Please design the piece that carries a robot's camera head and tilts with it, 30° down to 60° up. One per robot, 400 a year. Origin on the tilt axis, which is x; front −y, up z; mm.

It moves between two fixed arms with inner faces at x ±15.5. The tilt micro servo rides in it: case x −10 to 14, 12 thick, z −6 to 17, spline toward +x. Its ears lie at x 4 to 6, with screws at z 19.5 and −8.5, and its lead leaves at the lower −x end. At the −x arm an M3 shoulder screw, thread 4.5 long, is the pivot.

The head is two shells that clamp a tongue 3.5 thick, front face at y −15.8, with two 2.2 screws at x ±9.5, z 53.5. The shells' lower edge is at z 39, with an opening 23 wide. A push of 10 N may come at z 63.

Servo pocket, pivot and head mount must keep their places to each other, so I make them one piece. Printed PA12 allows the crossing pockets without a tool.

The pocket is open at the back: the servo slides in from there with its lead, which leaves through a gap below. Its ears are screwed into 1.7 mm pilots. The pocket's −x end is a cheek 4.5 mm thick at x = −15, half a millimetre from the arm, with an M3 insert for the pivot.

An apron 30 mm wide closes the front at y = −28. It is hollow and open below, with 2 mm walls. From it a post 22 mm wide rises to the head and ends in the tongue. There a 10 N push acts 24.5 mm above the root: 245 / (22 × 3.5² / 6) = 5.5 MPa. The 2 mm roof under the post is weaker and is to be tested. The post also has a cross slot, a shallow groove and two small ribs.

The part in CadQuery (millimetres):

```python
"""Cradle. Holds the tilt servo behind an apron, and carries the head on a post; its origin is on the tilt axis. The servo slides in from behind, with its lead."""

import cadquery as cq

M2 = 2
M3 = 3
TAPPER_PILOT = 1.7
TAPPER_CLEAR = 2.5
SERVO_HOLE_DEPTH = 5
MICRO_L = 23
MICRO_W = 12
MICRO_NOSE = 6
MICRO_EAR = -10
MICRO_EAR_L = 33
MICRO_HOLE_PITCH = 28
MICRO_MID = MICRO_NOSE - MICRO_L / 2
MICRO_HOLES = [(MICRO_MID + side * MICRO_HOLE_PITCH / 2, 0) for side in (-1, 1)]
MICRO_HUB_TOP = 4
YOKE_IN = 15.5
YOKE_WALL = 2.5
YOKE_OUT = YOKE_IN + YOKE_WALL
TILT_CAP = YOKE_OUT - MICRO_HUB_TOP
INSERT = {M2: (3, 3), M3: (4, 4)}  # heat-set inserts: hole, length
CHEEK_T, CRADLE_WALL, CRADLE_PLAY, PRINT_PLAY = 4.5, 2, 0.5, 0.3
CHEEK_X = CRADLE_PLAY - YOKE_IN
APRON_Y, APRON_W, APRON_Z, APRON_CHAMFER, APRON_BLEND = -28, 30, (7, 21), 3, 1
POST_W, POST_Y, POST_SLOT = 22, (-15.8, -7), (18, 2, 24.5, 4)
POST_RIB = (1.5, 1, 6)  # at each end of the slot: wide, proud, high
HEAD_AT = (0, -17, 63)  # from the tilt axis
HEAD_RIM = [(13.5, 19.5), (18, 11), (17.5, -9), (15.5, -24)]  # half outlines: x, z
CAMERA_HOLES = 19
TONGUE_T = 3.5
HEAD_BOSS_D = 5.2
TILT_SERVO = cq.Plane((TILT_CAP, 0, 0), (0, 0, -1), (1, 0, 0))


def micro_window(length=MICRO_L, open_side=0):
    """Room for a micro servo's case, or for its ears; it may run out to one side."""
    return (
        cq.Sketch()
        .push([(MICRO_MID, open_side / 2)])
        .rect(length + 2 * PRINT_PLAY, MICRO_W + 2 * PRINT_PLAY + open_side)
    )


left, seat = CHEEK_X, TILT_CAP + MICRO_EAR
half, (low, top) = MICRO_W / 2 + PRINT_PLAY + CRADLE_WALL, APRON_Z
ear_from, ear_to = -MICRO_MID - MICRO_EAR_L / 2 - 0.5, -MICRO_MID + MICRO_EAR_L / 2 + 0.5
chin = HEAD_AT[2] + HEAD_RIM[-1][1] - CRADLE_PLAY

cradle = (
    cq.Workplane("XZ", origin=(0, APRON_Y, 0))
    .polyline(
        [
            (-APRON_W / 2, top),
            (-APRON_W / 2, low + APRON_CHAMFER),
            (-APRON_W / 2 + APRON_CHAMFER, low),
            (APRON_W / 2 - APRON_CHAMFER, low),
            (APRON_W / 2, low + APRON_CHAMFER),
            (APRON_W / 2, top),
        ]
    )
    .close()
    .extrude(APRON_Y + half - CRADLE_WALL)
    .faces("<Y")
    .edges()
    .fillet(APRON_BLEND)
)
cradle = cradle.cut(
    cq.Workplane("XY", origin=(0, APRON_Y + CRADLE_WALL, top - CRADLE_WALL))
    .rect(APRON_W - 2 * CRADLE_WALL, -APRON_Y, centered=(True, False))
    .extrude(low - top)
)

# a pocket round the servo, with the pivot's cheek as its floor
pocket = (
    cq.Workplane("YZ", origin=(left, 0, -half))
    .rect(2 * half, top + half, centered=(True, False))
    .extrude(seat - left)
    .edges("|X")
    .fillet(2)
)
ears = (
    cq.Workplane("YZ", origin=(seat, 0, ear_from))
    .rect(2 * half, ear_to - ear_from, centered=(True, False))
    .extrude(-SERVO_HOLE_DEPTH)
    .edges("|X")
    .fillet(2)
)
cradle = cradle.union(pocket).union(ears)

face = cq.Workplane(TILT_SERVO).workplane(offset=MICRO_EAR)
cradle = cradle.cut(face.placeSketch(micro_window(open_side=half)).extrude(-(seat - left - CHEEK_T)))

# the servo's lead leaves below
cradle = cradle.cut(
    cq.Workplane("XY", origin=(left + CHEEK_T, half / 2, 0))
    .rect(
        seat - SERVO_HOLE_DEPTH - left - CHEEK_T,
        MICRO_W + 2 * PRINT_PLAY + half,
        centered=(False, True),
    )
    .extrude(-half)
)
cradle = cradle.cut(face.pushPoints(MICRO_HOLES).circle(TAPPER_PILOT / 2).extrude(-SERVO_HOLE_DEPTH))
cradle = cradle.cut(
    cq.Workplane("YZ", origin=(left, 0, 0)).circle(INSERT[M3][0] / 2).extrude(CHEEK_T)
)

post = (
    cq.Workplane("XZ", origin=(0, POST_Y[0], top))
    .rect(POST_W, chin - top, centered=(True, False))
    .extrude(POST_Y[0] - POST_Y[1])
)
ribs = (
    cq.Workplane("XY", origin=(0, POST_Y[0] - POST_RIB[1] / 2, top))
    .pushPoints([(side * (POST_W - POST_RIB[0]) / 2, 0) for side in (-1, 1)])
    .rect(POST_RIB[0], POST_RIB[1])
    .extrude(POST_RIB[2])
)
cradle = (
    cradle.union(post)
    .union(ribs)
    .cut(
        cq.Workplane("XY", origin=(0, POST_Y[0], POST_SLOT[2]))
        .box(POST_SLOT[0], 2 * POST_SLOT[3], POST_SLOT[1])
    )
    .cut(cq.Workplane("XY", origin=(0, POST_Y[0], chin - 7.5)).box(POST_SLOT[0], 1.2, 1))
)

# the tongue that the head's shells clamp
screws = HEAD_AT[2] - CAMERA_HOLES / 2
tongue = (
    cq.Workplane("XZ", origin=(0, POST_Y[0], chin))
    .rect(POST_W, screws - chin, centered=(True, False))
    .extrude(-TONGUE_T)
    .union(
        cq.Workplane("XZ", origin=(0, POST_Y[0], screws))
        .slot2D(CAMERA_HOLES + HEAD_BOSS_D + 1, HEAD_BOSS_D + 1)
        .extrude(-TONGUE_T)
    )
    .cut(
        cq.Workplane("XZ", origin=(0, POST_Y[0], screws))
        .pushPoints([(-CAMERA_HOLES / 2, 0), (CAMERA_HOLES / 2, 0)])
        .circle(TAPPER_CLEAR / 2)
        .extrude(-TONGUE_T)
    )
)

result = cradle.union(tongue)
```
